Between a robot flange and the housing ring of a gripper, this part carries the load and shelters a circuit board. Take the centre of its lower face as datum. The ring below is 156 mm square, with M8 threads at (±64, ±64) and 6 mm dowels standing 8 mm high at (69, 51) and (−51, −69). The robot side follows ISO 9409-1-100-6-M8, its dowel at x = 50, and its screws are driven from below. On the side at positive y, a cover with an 87.6 × 39.6 mm pad is centred 27 mm up, held by M4 screws 49 mm to each side and 20 mm above and below; its 84 × 36 mm board reaches 18 mm inward. Expect 550 N of pull, besides the gripper's weight, and 80 N m of bending. Height is limited to 75 mm; 30 are made a year.

I mill this from a solid aluminium block, since 30 a year would not repay a casting pattern. It is 150 mm square and 64 mm high, open below so that a straight driver reaches the six flange screws.

The top is 10 mm thick and the side walls 5 mm. The inside corners stay solid. They take the four long M8 screws down to the ring, with heads sunk 9 mm, and give the cover's M4 threads 8.5 mm of depth that a 5 mm wall could not.

Those corners would also stop the board on its way in, so the 88 × 40 mm window is cut 13 mm deep. A 62.96 mm spigot, 5 mm high, centres the part on the robot.

Below, one dowel hole is round and the other is a slot pointing at it. Their uneven places let the hood go on one way round only.

The model, in CadQuery:

```python
"""Hood."""

import math
import cadquery as cq

LEAD_IN = 0.5                                   # chamfer of bores and outer edges
THREAD_LEAD = 0.3                               # chamfer of tapped mouths
EDGE_BREAK = 0.3                                # chamfer of counterbores, clearance holes and openings
G18, G18_PITCH, G18_CORE = 9.728, 0.907, 8.8    # ISO 228 G1/8
PITCH = {3: 0.5, 4: 0.7, 5: 0.8, 8: 1.25, 10: 1.5, G18: G18_PITCH}
CORE = {3: 2.5, 4: 3.3, 5: 4.2, 8: 6.8, 10: 8.5, G18: G18_CORE}
CLEAR = {3: 3.4, 4: 4.5, 5: 5.5, 8: 9, 10: 11, 16: 16.5}
HEAD_BORE = {5: 9.5, 8: 15, 10: 18}
DOWEL_D = 6
DOWEL_HOLE = 9
DOWEL_PRESS = 0.02                              # undersize reamer where a dowel stays
DOWEL_SLOT_W, DOWEL_SLOT_L = DOWEL_D + 0.04, 8  # the second dowel of a pair stands in a slot that points at the first
HOUSING_R = 3
HOOD_W = 150
HOOD_H = 64
HOOD_WALL = 5
HOOD_TOP = 10
ROOM_CORNER = 108
ROOM_R = 9
HOOD_SCREW = 64
HOOD_SEAT = 9
HOOD_DOWELS = [(69, 51), (-51, -69)]            # the hood goes on one way round only
WINDOW_L, WINDOW_H, WINDOW_R, WINDOW_Z, WINDOW_DEPTH = 88, 40, 6, 27, 13        # in the hood's far wall
COVER_THREAD = 8.5
COVER_SCREW_X, COVER_SCREW_Y = 49, 20
FLANGE_CIRCLE, FLANGE_SPIGOT_D, FLANGE_SPIGOT_H, FLANGE_DOWEL_D = 100, 62.96, 5, 8  # ISO 9409-1-100-6-M8


def on_circle(diameter, first, count=6):
    turns = [math.radians(first + k * 360 / count) for k in range(count)]
    return [(diameter / 2 * math.cos(a), diameter / 2 * math.sin(a)) for a in turns]


def corners(x, y):
    return [(-x, -y), (x, -y), (x, y), (-x, y)]


FLANGE_BOLTS = on_circle(FLANGE_CIRCLE, 30)
FLANGE_DOWEL = (FLANGE_CIRCLE / 2, 0)
HOOD_SCREWS = corners(HOOD_SCREW, HOOD_SCREW)
COVER_SCREWS = corners(COVER_SCREW_X, COVER_SCREW_Y)
DOWN = (0, 0, -1)
RIGHT = (1, 0, 0)
FAR = (0, 1, 0)
ON_BASE = (True, True, False)


def facing(point, way):
    """A workplane at point whose z looks along way."""
    return cq.Workplane(cq.Plane(origin=point, xDir=RIGHT, normal=way))


def core_depth(d, depth):
    return depth + 2 * PITCH[d]


def pilot(d):
    """The drill before a reamer."""
    return round(d - 0.2, 1)


top = cq.Workplane("XY", origin=(0, 0, HOOD_H))

hood = (
    cq.Workplane("XY")
    .box(HOOD_W, HOOD_W, HOOD_H, centered=ON_BASE)
    .edges("|Z").fillet(HOUSING_R)
    .faces("<Z or >Z").edges().chamfer(LEAD_IN)
)

# room, window, fixings, and the robot side to ISO 9409-1-100-6-M8, screwed on from inside
room_w = HOOD_W - 2 * HOOD_WALL
room = (
    cq.Workplane("XY")
    .box(room_w, room_w, HOOD_H - HOOD_TOP, centered=ON_BASE)
    .edges("|Z").chamfer(room_w - ROOM_CORNER)
    .edges("|Z").fillet(ROOM_R)
)
window = (
    cq.Workplane("XY")
    .box(WINDOW_L, WINDOW_DEPTH, WINDOW_H)
    .edges("|Y").fillet(WINDOW_R)
    .translate((0, (HOOD_W - WINDOW_DEPTH) / 2, WINDOW_Z))
)
hood = (
    hood.cut(room)
    .copyWorkplane(top)
    .pushPoints(FLANGE_BOLTS).hole(CLEAR[8], HOOD_TOP)
    .pushPoints(HOOD_SCREWS).cboreHole(CLEAR[8], HEAD_BORE[8], HOOD_SEAT, HOOD_H)
    .cut(window)
)

# the holes and openings in the bottom, the top and the far wall
mouths = [
    edge
    for side in ("<Z", ">Z", ">Y")
    for wire in hood.faces(side).val().innerWires()
    for edge in wire.Edges()
]
hood = hood.newObject(mouths).chamfer(EDGE_BREAK)

spigot = (
    top.circle(FLANGE_SPIGOT_D / 2).extrude(FLANGE_SPIGOT_H)
    .faces(">Z").edges().chamfer(LEAD_IN)
)
flange_bore = FLANGE_DOWEL_D - DOWEL_PRESS
hood = (
    hood.union(spigot)
    .copyWorkplane(cq.Workplane("XY", origin=(0, 0, HOOD_H)))
    .pushPoints([FLANGE_DOWEL])
    .cskHole(flange_bore, flange_bore + 2 * LEAD_IN, 90, HOOD_TOP)
)

# the round dowel hole is drilled 1 further than it is reamed
hood = (
    hood.copyWorkplane(facing((*HOOD_DOWELS[0], 0), DOWN))
    .pushPoints([(0, 0)]).cskHole(DOWEL_D, DOWEL_D + 2 * LEAD_IN, 90, DOWEL_HOLE)
    .pushPoints([(0, 0)]).hole(pilot(DOWEL_D), DOWEL_HOLE + 1)
)

# the slot clocks the hood about the round hole that it points at, and takes up the scatter of their distance
(hole_x, hole_y), (slot_x, slot_y) = HOOD_DOWELS
slot_angle = math.degrees(math.atan2(hole_y - slot_y, hole_x - slot_x))
slot = (
    cq.Workplane("XY", origin=(slot_x, slot_y, 0))
    .slot2D(DOWEL_SLOT_L, DOWEL_SLOT_W, slot_angle)
    .extrude(DOWEL_HOLE)
)
slot_mouth = cq.selectors.BoxSelector(
    (slot_x - 5, slot_y - 5, -0.01), (slot_x + 5, slot_y + 5, 0.01)
)
hood = hood.cut(slot).edges(slot_mouth).chamfer(LEAD_IN)

# chamfered tapped holes for the cover, with the core drilled two pitches further
hood = (
    hood.copyWorkplane(facing((0, HOOD_W / 2, WINDOW_Z), FAR))
    .pushPoints(COVER_SCREWS).cskHole(4, 4 + 2 * THREAD_LEAD, 90, COVER_THREAD)
    .pushPoints(COVER_SCREWS).hole(CORE[4], core_depth(4, COVER_THREAD))
)

result = hood
```
